When the slider of a linear module is taken off its rail, its outer ball rows would fall out; this piece keeps one row in, and four per module make 12,000 a year. From the slider's middle and its centre plane, the row of 4 mm balls is centred 19.75 mm out and runs between end caps whose outer faces lie 33.5 mm each way. In use the piece travels in a slot in the rail, 1.2 mm high and 22.7 mm out at its bottom, without touching rail or loaded balls; each cap offers a hole 2.2 mm across and 3 mm deep, 11.7 mm out, with a groove 1 mm wide and 0.8 mm deep leading from it to the side, and a seal lies flat over the cap's face.

The slot leaves room for little more than a wire, so I use one: 0.6 mm stainless 301, springy enough to be hooked in by hand and safe from rust behind the seals.

The long run lies 22.1 mm out. Its inner side is then 0.05 mm clear of the balls in their working place, and its outer side is 0.3 mm short of the slot's bottom. In the 1.2 mm slot it has 0.3 mm above and below. Off the rail, the balls can move out only as far as the wire.

At each end the wire turns in across the cap, 33.1 mm from the middle, so it sits 0.1 mm below the face and the seal stays flat. It then turns back 2.3 mm into the hole, which holds it without a screw. All bends lie in one plane on a 1 mm centreline radius, so one simple bending setup makes it, and it fits any row either way up.

The model, in build123d:

```python
"""Ball retainer. A spring wire outside a loaded row; its ends hook into the caps."""

from build123d import *

SLIDER_L = 51
WIRE_D = 0.6
WIRE_R = 1
WIRE_Y = 22.1
WIRE_X = 7.6
HOOK_Y = 12.2
HOOK_L = 2.3

x = SLIDER_L / 2 + WIRE_X
with BuildPart() as wire:
    with BuildLine() as path:
        FilletPolyline((HOOK_L - x, HOOK_Y), (-x, HOOK_Y), (-x, WIRE_Y), (x, WIRE_Y), (x, HOOK_Y), (x - HOOK_L, HOOK_Y), radius=WIRE_R)
    with BuildSketch(Plane(origin=(HOOK_L - x, HOOK_Y, 0), z_dir=(-1, 0, 0))):
        Circle(WIRE_D / 2)
    sweep(path=path.line)

result = wire.part
```
